Please design the fixed body of an outdoor 32 A panel socket. Datum: mouth centre, Z outward, Y up.

- Plug: shroud 57.3 mm, 45 deep, with a 6 mm key at the bottom; 65 mm over bore and keyway.
- Lock: lugs reaching in to radius 36 are drawn in 1.5 mm and end at Z −6. A sponge on the cover seals the mouth at Z 0.
- Contacts: tubes of 13.3, 13.3 and 15.3 mm pass rearward at radius 12.5, at 30°, 150° and 270°. 2.9 mm screws at radius 20.5, 121° and −44°, clamp their carriers. Plugging: 150 N.
- Panel: crosses the axis at Z −37.7, leaning 20°; M4 at 70 × 70, centred 2.6 mm below the axis. A 3 mm sponge seals it.
- Cover: arm 24.6 mm wide on a 4 mm pin at Y 47, Z −19. Its stop at 120° takes 350 N. A spring leg bears at Y 37.7, Z −36.

Volume is 50,000 a year; moulds allow side slides, no inward-moving cores.

Barrel, flange, ramps and ears are one PA6 V0 injection moulding, so nothing between mouth and panel needs a joint.

- The bore tapers from 59.1 to 58.1 mm, for draft and to guide the shroud. The keyway is 7.5 mm wide.
- A bead 1 mm wide runs round bore and keyway to press into the sponge. The core forms it, so no parting line crosses it.
- Two outside ramps, 81.6 mm over all, rise 1.5 mm at 1.7° to a level land at Z −6. Side slides can form them.
- The floor is 3 mm thick. Its unequal holes, 13.8 and 15.8 mm, admit the contacts one way round only.
- The flange is cored from behind. Its rim and four posts meet the panel and leave the sponge 2 mm.
- The ears are 4 mm thick at their edges and at a 9 mm boss round the pin, and 2.5 mm between. Blocks at their feet stop the cover, and a rib between them seats the spring.

CAD program (CadQuery, mm):

```python
"""Housing."""

import cadquery as cq
from math import cos, radians, sin, sqrt, tan

WALL = 2.5
DRAFT = 0.6
PLAY = 0.2
ROUND = 1.5
EDGE = 0.3
SLOPE = tan(radians(DRAFT))
BORE_R, INSERT_R, CONTACT_R = 29.55, 23.3, 12.5
FLOOR_Z, FLOOR_T = -48.6, 3
KEY_W, KEY_REACH = 7.5, 35.5
NEUTRAL = (30, 6)  # angle, pin
LINE = (150, 6)
EARTH = (270, 8)
POLES = (NEUTRAL, LINE, EARTH)
TILT, FLANGE_Z = 20, -30
FLANGE_W, FLANGE_T, FLANGE_CORNER, FLANGE_EDGE = 84, 7.2, 6, 1.2
FIX_PITCH, FIX_D, FIX_LAND = 70, 4.5, 7  # for the fitter's M4 cheese-head screws (ISO 7048, heads 7 across) with sealing washers
FIX_NECK, FIX_FLARE = 0.5, 0.95  # the holes widen behind a round neck to draw along the barrel
STOP_PITCH, STOP_D = 55, 4.5  # posts that meet the panel beside each screw
SEAT_LIP, SEAT_LAND, SEAT_Y = 1.2, 4.2, -0.2  # the lip centres the flange gasket and the land presses it
SEAT_W = FLANGE_W - 2 * SEAT_LIP
LIP_W, LIP_H, BARREL_WALL, REAR_WALL = 1.7, 1.1, 3.1, 2.1
REBATE_W, REBATE_H = 0.7, 0.4
BACK_Z = FLOOR_Z - FLOOR_T
LEDGE_R, COLLAR_R, LEDGE_Z, LEDGE_T, LEDGE_DRAFT = 40.8, 34.3, -3, 3, 1
RAMP_Y, RAMP_T, RAMP_ANGLE, NOSE_T, NOSE_ANGLE = 24.3, 1.5, 1.7, 0.6, 20
LEDGE_ENDS = (-9.2, -14)  # x
PLAQUE_Z, PLAQUE_SIZE, PLAQUE_DEPTH = -15.5, (27, 14), 0.3
HINGE_Y = 47
HINGE_Z = -19
PIN_D = 4
PIN_GRIP = 0.05
EAR_IN, EAR_OUT, EAR_R, EAR_SLOPE = 12.5, 16.5, 4.5, 30
ARM_X = 12.3
CHEEK_T = 4.6
HEEL_STOP_Y = 34.8
HEEL_STOP_T = 3.6
SPRING_SEAT_Y = 37.7
SPRING_WIRE, SPRING_R = 1, 4.1
SPRING_DROOP = 15
SPRING_LEG = (HINGE_Y - SPRING_SEAT_Y - (SPRING_R + SPRING_WIRE / 2) * cos(radians(SPRING_DROOP))) / sin(radians(SPRING_DROOP))
SPRING_TIP_Z = SPRING_R * sin(radians(SPRING_DROOP)) - SPRING_LEG * cos(radians(SPRING_DROOP))
GASKET_T = 3
SQUEEZE = 1
RING_R = 44.7
RING_FOOT = -11.2
LUG_R = 36
LUG_Z = LEDGE_Z - LEDGE_T
NOTCHES = (121, -44)  # angle
SCREW_R = 20.5
SCREW_D = 2.9
TUBE_OUT = 7.2
FLANGE = cq.Plane((0, 0, FLANGE_Z), (1, 0, 0), (0, sin(radians(TILT)), cos(radians(TILT))))
SEAT = cq.Plane(FLANGE.toWorldCoords((0, 0, GASKET_T - SQUEEZE - FLANGE_T)), FLANGE.xDir, FLANGE.zDir)


def polar(radius, angle):
    return radius * cos(radians(angle)), radius * sin(radians(angle))


def above(plane, offset=0):
    """A block that fills the space on the plane's upper side."""
    return cq.Workplane(plane).workplane(offset=offset).rect(300, 300).extrude(300)


def drawn(outline, height):
    """The outline's wires extruded along the barrel."""
    return cq.Workplane("XY").newObject(
        [cq.Solid.extrudeLinear(wire, [], cq.Vector(0, 0, height)) for wire in outline.vals()]
    )


def mouth_outline(wall, z):
    """Bore and keyway at height z, grown by wall."""
    wall += z * SLOPE
    centre = KEY_REACH - KEY_W / 2
    bore, key = BORE_R + wall, KEY_W / 2 + wall
    root = -sqrt(bore**2 - key**2)
    return (
        cq.Workplane("XY", origin=(0, 0, z))
        .moveTo(key, root)
        .threePointArc((0, bore), (-key, root))
        .lineTo(-key, -centre)
        .threePointArc((0, -centre - key), (key, -centre))
        .close()
    )


def well(wall=0, end_z=FLOOR_Z):
    """The room for the plug's shroud and key, grown by wall."""
    wires = [mouth_outline(wall, 0).val(), mouth_outline(wall, end_z).val()]
    return cq.Workplane(obj=cq.Solid.makeLoft(wires, True))


def ledge_back(r):
    return LUG_Z + (r - LUG_R) * tan(radians(LEDGE_DRAFT))


def ledge(end_x):
    """A bayonet ledge: a bevelled nose where the lug enters, then a self-locking ramp, then level."""
    root = BORE_R + LIP_W
    part = (
        cq.Workplane("XZ")
        .polyline([(-root, ledge_back(root)), (-LEDGE_R, ledge_back(LEDGE_R)), (-LEDGE_R, LEDGE_Z), (-root, LEDGE_Z)])
        .close()
        .revolve(360, (0, 0), (0, 1))
    )
    part = part.intersect(
        cq.Workplane("XY")
        .moveTo(end_x, -RING_R)
        .rect(RING_R - end_x, RAMP_Y + RING_R, centered=False)
        .extrude(RING_FOOT)
    )
    for thickness, angle in ((RAMP_T, RAMP_ANGLE), (NOSE_T, NOSE_ANGLE)):
        normal = (-SLOPE, -sin(radians(angle)), cos(radians(angle)))
        part = part.intersect(above(cq.Plane((root, RAMP_Y, LEDGE_Z - thickness), None, normal)))
    return part


def flange():
    crown = FLANGE_W / 2 * SLOPE  # draft for the side slides
    part = (
        cq.Workplane("YZ", origin=(-FLANGE_W / 2, 0, 0))
        .moveTo(0, -FLANGE_T / 2)
        .rect(FLANGE_W, FLANGE_T)
        .workplane(offset=FLANGE_W / 2)
        .moveTo(0, (crown - FLANGE_T) / 2)
        .rect(FLANGE_W + 2 * crown, FLANGE_T + crown)
        .workplane(offset=FLANGE_W / 2)
        .moveTo(0, -FLANGE_T / 2)
        .rect(FLANGE_W, FLANGE_T)
        .loft(ruled=True)
    )
    part = part.edges("|Z").filter(lambda e: abs(e.Center().x) > 1).fillet(FLANGE_CORNER)
    part = part.edges().filter(lambda e: e.Center().z > -1 and e.Center().Length > 1).fillet(FLANGE_EDGE)
    return cq.Workplane(obj=part.val().moved(cq.Location(FLANGE)))


def flange_hollow():
    """The gasket's seat and the coring behind the flange, drawn along the barrel."""
    depth = GASKET_T - SQUEEZE
    lean = GASKET_T * tan(radians(TILT))
    front = cq.Sketch().rect(SEAT_W, SEAT_W).vertices().fillet(FLANGE_CORNER - SEAT_LIP)
    back = cq.Sketch().rect(SEAT_W, SEAT_W + lean).vertices().fillet(FLANGE_CORNER - SEAT_LIP)
    part = (
        cq.Workplane(SEAT)
        .placeSketch(
            front.moved(cq.Location((0, SEAT_Y, 0))),
            back.moved(cq.Location((0, SEAT_Y + lean / 2, -GASKET_T))),
        )
        .loft(ruled=True)
    )
    height = FLANGE_T - WALL - depth
    coring = drawn(
        cq.Workplane(SEAT).moveTo(0, SEAT_Y).rect(SEAT_W - 2 * SEAT_LAND, SEAT_W - 2 * SEAT_LAND),
        height,
    )
    lands = drawn(
        cq.Workplane(SEAT)
        .center(0, FIX_FLARE)
        .rarray(FIX_PITCH + 2 * FIX_LAND, FIX_PITCH + 2 * FIX_LAND, 2, 2)
        .rect(2 * FIX_LAND, 2 * FIX_LAND)
        .offset2D(FIX_LAND),
        height,
    )
    return part.union(coring.cut(lands))


def fixing_hole():
    end_z = GASKET_T - SQUEEZE - FLANGE_T - PLAY
    hole = (
        cq.Workplane("XY", origin=(0, 0, -FIX_NECK))
        .circle(FIX_D / 2)
        .workplane(offset=end_z + FIX_NECK)
        .moveTo(0, FIX_FLARE)
        .ellipse(FIX_D / 2 + PLAY, FIX_D / 2 + FIX_FLARE)
        .loft(ruled=True)
    )
    return hole.union(cq.Workplane("XY").circle(FIX_D / 2).extrude(FIX_NECK, both=True))


def ear_side(x):
    """The ear's outline, rounded about the pin."""
    corner = HINGE_Y + EAR_R * tan(radians(45 + EAR_SLOPE / 2)), HINGE_Z + EAR_R
    tail = corner[0] + (BACK_Z - corner[1]) * tan(radians(EAR_SLOPE)), BACK_Z
    dy, dz = polar(EAR_R, EAR_SLOPE)
    return (
        cq.Workplane("YZ", origin=(x, 0, 0))
        .moveTo(INSERT_R, BACK_Z)
        .lineTo(*tail)
        .lineTo(HINGE_Y + dy, HINGE_Z - dz)
        .threePointArc((HINGE_Y + dy, HINGE_Z + dz), (HINGE_Y, corner[1]))
        .lineTo(INSERT_R, corner[1])
        .close()
    )


def ear():
    """A hinge ear with its sunk panel, a full boss round the pin, and at its foot the block that stops the lid's heel."""
    part = ear_side(EAR_IN - 1).extrude(EAR_OUT - EAR_IN + 1, taper=DRAFT)
    part = part.intersect(above(cq.Plane((EAR_IN, HINGE_Y, 0), None, (1, -SLOPE, 0))))
    boss = cq.Workplane("YZ", origin=(EAR_IN, 0, 0)).moveTo(HINGE_Y, HINGE_Z).circle(EAR_R).extrude(3 * WALL)
    part = part.cut(ear_side(EAR_IN + WALL).offset2D(-WALL).extrude(WALL).cut(boss))
    heel_stop = (
        cq.Workplane("ZX", origin=(0, BORE_R - 1, 0))
        .moveTo(HINGE_Z, ARM_X - CHEEK_T)
        .rect(HEEL_STOP_T, CHEEK_T + 2, centered=False)
        .extrude(HEEL_STOP_Y - BORE_R + 1, taper=DRAFT)
    )
    return part.union(heel_stop).intersect(above(FLANGE, -1))


barrel = (
    cq.Workplane(cq.Plane((0, 0, -LIP_H), (0, -1, 0), (0, 0, 1)))
    .circle(BORE_R + BARREL_WALL)
    .extrude(FLOOR_Z)
    .intersect(above(FLANGE, -1))
    .union(cq.Workplane(FLANGE).circle(LEDGE_R - WALL).extrude(-WALL))
    .edges("%ELLIPSE")
    .fillet(FLANGE_EDGE)
)
housing = flange().union(barrel).cut(flange_hollow())
stops = (
    cq.Workplane(FLANGE)
    .workplane(offset=-FLANGE_T)
    .center(0, 2 * FIX_FLARE)
    .rarray(STOP_PITCH, STOP_PITCH, 2, 2)
    .circle(STOP_D / 2)
)
housing = housing.union(drawn(stops, FLANGE_T - 1))
housing = housing.union(well(REAR_WALL, BACK_Z).cut(above(FLANGE, -1)))
keyway = (
    cq.Workplane("XY", origin=(0, 0, -LIP_H))
    .moveTo(0, -KEY_REACH / 2)
    .slot2D(KEY_REACH + 2 * BARREL_WALL, KEY_W + 2 * BARREL_WALL, 90)
    .extrude(FLOOR_Z)
    .intersect(above(FLANGE, -1))
)
housing = housing.union(keyway)

# Sealing lip, collar and bayonet ledges
housing = housing.union(mouth_outline(LIP_W, 0).extrude(-LIP_H))
housing = housing.union(cq.Workplane("XY", origin=(0, 0, LEDGE_Z)).circle(COLLAR_R).extrude(PLAY - RAMP_T))
housing = housing.union(ledge(LEDGE_ENDS[0]))
housing = housing.union(ledge(-LEDGE_ENDS[1]).rotate((0, 0, 0), (0, 0, 1), 180))
right = ear()
housing = housing.union(right).union(right.mirror("YZ"))

# Seat of the spring's leg
housing = housing.union(
    cq.Workplane("ZX", origin=(0, INSERT_R, 0))
    .moveTo(HINGE_Z + SPRING_TIP_Z + WALL / 2, 0)
    .rect(WALL, 2 * EAR_IN + WALL)
    .extrude(SPRING_SEAT_Y - INSERT_R, taper=DRAFT)
)

# Sunk marking panel on the barrel's side
plaque = (
    cq.Workplane("YZ")
    .moveTo(0, PLAQUE_Z)
    .rect(*PLAQUE_SIZE)
    .extrude(LEDGE_R)
    .edges("|X")
    .fillet(ROUND)
    .cut(
        cq.Workplane(cq.Plane((0, 0, 0), (0, 1, 0), (0, 0, 1)))
        .circle(BORE_R + BARREL_WALL - PLAQUE_DEPTH)
        .extrude(FLOOR_Z)
    )
)
housing = housing.cut(plaque)
housing = housing.cut(well())
housing = housing.cut(mouth_outline(REBATE_W, 0).extrude(-REBATE_H))

# The floor's holes key the carriers, earth at the keyway
floor_holes = cq.Workplane("XY", origin=(0, 0, FLOOR_Z))
for angle, pin in POLES:
    floor_holes = floor_holes.pushPoints([polar(CONTACT_R, angle)]).circle((pin + TUBE_OUT + PLAY) / 2 + PLAY)
floor_holes = floor_holes.pushPoints([polar(SCREW_R, angle) for angle in NOTCHES]).circle(SCREW_D / 2 + PLAY)
housing = housing.cut(floor_holes.extrude(-FLOOR_T))

hole = fixing_hole().val()
housing = housing.cut(
    cq.Workplane(FLANGE).rarray(FIX_PITCH, FIX_PITCH, 2, 2).eachpoint(lambda loc: hole.moved(loc), True)
)
housing = housing.cut(
    cq.Workplane("YZ").moveTo(HINGE_Y, HINGE_Z).circle((PIN_D - PIN_GRIP) / 2).extrude(EAR_OUT, both=True)
)
pin_head = cq.Solid.makeCone(
    PIN_D / 2 - EDGE,
    PIN_D / 2 + EDGE,
    2 * EDGE,
    cq.Vector(EAR_OUT - 2 * EDGE, HINGE_Y, HINGE_Z),
    cq.Vector(1, 0, 0),
)
housing = housing.cut(cq.Workplane(obj=pin_head))

result = housing
```
